Sun of a 6:1 planetary stage with a fixed 60-tooth ring. It joins the motor's rotor to the gears and also carries the rotor's front end. All heights are from the output face.

- Front bearing: 4 mm bore, z 4.2 to 8.2; its inner ring takes a light preload from behind. A 4.5 mm pocket goes on down to z 1.
- Planets: three with 24 teeth, module 0.5, 20°, shift -0.4, 9 mm from the axis, teeth z 9.1 to 15.1.
- Rotor hub: aluminium, 10 mm outside, 5 mm bore, z 16.4 to 23.9.

The peak torque is 1.72 N m, either way, at up to 1,788 rpm. Tooth pressure reaches about 1,300 MPa. The rotor goes in blind from the rear, pulled sideways by its magnets, and the teeth must not clash. Grease; 1,500 a year.

With 60 teeth on the ring, 6:1 gives 12 here. Standard teeth would be undercut below 17, and 12 teeth need a shift of at least 0.3. I use +0.4, which also matches the planets at 9 mm.

Gear and shaft are one piece of 16MnCr5: turned, knurled, hobbed and case-hardened, with nose and rear seat ground in one holding so that the rotor runs true.

The 3.99 mm nose reaches down to z 1.4. On the way in its tip enters the bearing 0.8 mm before the teeth meet the planets, and 0.5 mm chamfers help both. The nose's own chamfer uses up 0.5 mm of that lead, so the teeth start no lower than the planets', at z 9.1: the full diameter reaches the bearing 0.3 mm ahead of them. With teeth from z 8.8 it would get there only as they meet, the rotor would not yet be centred and the teeth could clash. The teeth's chamfer stays outside the pitch line, which keeps its full 6 mm of contact. A 5 mm collar at z 8.2 rests on the inner ring.

The shank is 5.02 mm, pressed into the hub. A 2.4 mm knurled band drives, and the 2.5 mm ground seat behind it centres. The grooves beside them free the tools; in the rear ones the shaft is 4.72 mm, where peak torque makes 83 MPa.

CAD program (FreeCAD, mm):

```python
"""Sun gear."""

import math
import FreeCAD as App
import Part
from FreeCAD import Vector

LEAD_IN = 0.3
MODULE, PRESSURE_ANGLE, SHIFT = 0.5, 20, 0.4
SUN_TEETH = 12
THINNING = 0.008  # off each tooth: 6 arcmin at the output, and the play of the planets' needle bearings adds 2
SUN_CHAMFER = 0.5
MAIN_W = 7
Z_MAIN = 1.2
Z_CARRIER = Z_MAIN + MAIN_W
NOSE_D = 3.99
Z_NOSE = 1.4
SUN_SHAFT_D, SUN_PRESS, Z_SUN, Z_SUN_END = 5, 0.02, 9.1, 23  # the nose's full diameter finds its bearing before the teeth meet
RELIEF_DEPTH, RELIEF_W, KNURL_L = 0.15, 0.6, 2.4  # a straight knurl behind the teeth drives; the ground seat beyond it centres
Z_HUB_END = 16.4


def polar(r, angle):
    return Vector(r * math.cos(math.radians(angle)), r * math.sin(math.radians(angle)), 0)


def arc(r, start, end):
    return Part.Arc(polar(r, start), polar(r, (start + end) / 2), polar(r, end)).toShape()


def turned(*points):
    """A turned solid, from the (radius, z) corners of its profile."""
    corners = [Vector(r, 0, z) for r, z in points]
    section = Part.Face(Part.makePolygon(corners + corners[:1]))
    return section.revolve(Vector(0, 0, 0), Vector(0, 0, 1), 360)


def tip_d(teeth, shift):
    return MODULE * (teeth + 2 + 2 * shift)


def toothed(teeth, shift, root, tip, thinning):
    """An involute outline between two diameters, with a tooth on +x."""
    alpha = math.radians(PRESSURE_ANGLE)
    base_r = MODULE * teeth / 2 * math.cos(alpha)
    at_base = (math.pi / 2 + 2 * shift * math.tan(alpha) - thinning / MODULE) / teeth + math.tan(alpha) - alpha
    first, last = (math.sqrt(max(d / 2 / base_r, 1) ** 2 - 1) for d in (root, tip))
    rolls = [first + (last - first) * k / 5 for k in range(6)]
    flank = [(base_r * math.hypot(1, t), math.degrees(at_base - t + math.atan(t))) for t in rolls]
    pitch = 360 / teeth
    foot = flank[0][1] + (math.degrees(0.4 * MODULE / root) if root / 2 < base_r else 0)
    edges = []
    for k in range(teeth):
        middle = k * pitch
        for side in (-1, 1):
            curve = Part.BSplineCurve()
            curve.interpolate([polar(r, middle + side * half) for r, half in flank])
            edges.append(curve.toShape())
            if root / 2 < base_r:
                edges.append(Part.LineSegment(polar(root / 2, middle + side * foot),
                                              polar(base_r, middle + side * flank[0][1])).toShape())
        edges.append(arc(tip / 2, middle - flank[-1][1], middle + flank[-1][1]))
        edges.append(arc(root / 2, middle + foot, middle + pitch - foot))
    return Part.Face(Part.Wire(Part.sortEdges(edges)[0]))


def spur(teeth, shift):
    return toothed(teeth, shift, tip_d(teeth, shift) - 4.5 * MODULE, tip_d(teeth, shift), THINNING)


def tooth_end(tip, z, size, way):
    """The ring that a chamfer takes off a gear's end at z; the teeth lie toward way (1 or -1)."""
    return turned((tip / 2 - size - 1, z - way), (tip / 2 + 1, z - way), (tip / 2 + 1, z + way * (size + 1)))


nose, collar, shaft = NOSE_D / 2, SUN_SHAFT_D / 2, (SUN_SHAFT_D + SUN_PRESS) / 2
z_knurl_end = Z_HUB_END + RELIEF_W + KNURL_L
sun = spur(SUN_TEETH, SHIFT).translated(Vector(0, 0, Z_SUN)).extrude(Vector(0, 0, Z_HUB_END - Z_SUN))
sun = sun.cut(tooth_end(tip_d(SUN_TEETH, SHIFT), Z_SUN, SUN_CHAMFER, 1))
sun = sun.fuse(turned(
    (0, Z_NOSE), (nose - SUN_CHAMFER, Z_NOSE), (nose, Z_NOSE + SUN_CHAMFER), (nose, Z_CARRIER), (collar, Z_CARRIER),
    (collar, Z_HUB_END), (shaft, Z_HUB_END), (shaft, Z_SUN_END - SUN_CHAMFER), (shaft - LEAD_IN, Z_SUN_END), (0, Z_SUN_END)))
sun = sun.removeSplitter()
for r, z in ((nose, Z_CARRIER - RELIEF_W), (shaft, Z_HUB_END), (shaft, z_knurl_end)):
    sun = sun.cut(turned((r - RELIEF_DEPTH, z), (r + 1, z), (r + 1, z + RELIEF_W), (r - RELIEF_DEPTH, z + RELIEF_W)))

result = sun.removeSplitter()
Part.show(result)
```
